Design a guide pulley that turns a 2 mm braided cord through a right angle, with the cord's centre 9 mm from the axle, at 50 mm/s and with up to 84 N in the cord. It runs on a 623 ball bearing (3 x 10 x 4 mm) whose faces lie 2.4 and 1.6 mm to either side of the cord's plane; on the 1.6 mm side a pin's 5 mm head comes up to the inner ring, and on the other a boss that tapers to 5 mm. The fork around it is 7.8 mm wide inside, with a back wall 11.4 mm from the axle. Dry rooms; 160 a year.

At a right angle the cord presses on the pulley with 84 x √2 = 119 N. Spread over the bearing's 10 x 4 mm that is 3 MPa, which acetal bears easily, and it turns cleanly from bar.

The cord's radius sets the groove's root at 16 mm. The groove has a 1.25 mm radius, slightly more than the cord's, and flanks that open by 20° each. An outside diameter of 21 mm makes it deeper than the cord and leaves 0.9 mm to the fork's back wall, too little for a slack cord to get out. At 6 mm wide it clears each cheek by 0.9 mm.

Groove and bearing seat are turned in one chucking, so they run true to each other. The seat is 0.08 mm tight, and a lip pushed over by a hot punch locks the bearing in. An 8.5 mm hole behind it keeps the pulley off the inner ring.

CAD program (CadQuery, mm):

```python
"""Pulley."""

import math
import cadquery as cq

STAKE_T, STAKE_W = 0.6, 0.3  # the lip that a hot ring punch pushes over a pulley's bearing
PULLEY_ROOT, PULLEY_D, PULLEY_W, GROOVE_R, GROOVE_FLANK = 16, 21, 6, 1.25, 20
BEARING_D = 10
BEARING_W = 4
SEAT_D, SEAT_DEPTH, SHOULDER_D = BEARING_D - 0.08, STAKE_T + BEARING_W, 8.5


def stake_lip(bore):
    """The lip in a bore's mouth, under z = 0."""
    return make_ring(bore + 0.2, bore - 2 * STAKE_W, -STAKE_T, 0)


def stake_groove(bore):
    """The punch's groove round the mouth, from which the lip's plastic comes."""
    return (
        cq.Workplane("XZ")
        .moveTo(bore / 2 + 2.5 * STAKE_W, 0)
        .polygon(4, 2 * 1.25 * STAKE_W)
        .revolve(360, (0, 0, 0), (0, 1, 0))
    )


GROOVE_CENTRE = PULLEY_ROOT / 2 + GROOVE_R


def make_ring(outer, bore, z0, z1):
    return cq.Workplane("XY", origin=(0, 0, z0)).circle(outer / 2).circle(bore / 2).extrude(z1 - z0)


staked = True

flank = math.radians(GROOVE_FLANK)
foot = (GROOVE_CENTRE - GROOVE_R * math.sin(flank), GROOVE_R * math.cos(flank))
mouth = foot[1] + (PULLEY_D / 2 - foot[0]) * math.tan(flank)
groove = (
    cq.Workplane("XZ")
    .moveTo(foot[0], -foot[1])
    .threePointArc((PULLEY_ROOT / 2, 0), foot)
    .lineTo(PULLEY_D / 2, mouth)
    .lineTo(PULLEY_D / 2, -mouth)
    .close()
    .revolve(360, (0, 0, 0), (0, 1, 0))
)
part = (
    cq.Workplane("XY")
    .circle(PULLEY_D / 2)
    .extrude(PULLEY_W / 2, both=True)
    .cut(groove)
    .faces(">Z")
    .workplane(origin=(0, 0, 0))
    .cboreHole(SHOULDER_D, SEAT_D, SEAT_DEPTH)
)
if staked:
    part = part.union(stake_lip(SEAT_D).translate((0, 0, PULLEY_W / 2)))
    part = part.cut(stake_groove(SEAT_D).translate((0, 0, PULLEY_W / 2)))
else:
    part = part.faces(">Z").edges(cq.selectors.RadiusNthSelector(0)).chamfer(0.3)

result = part
```
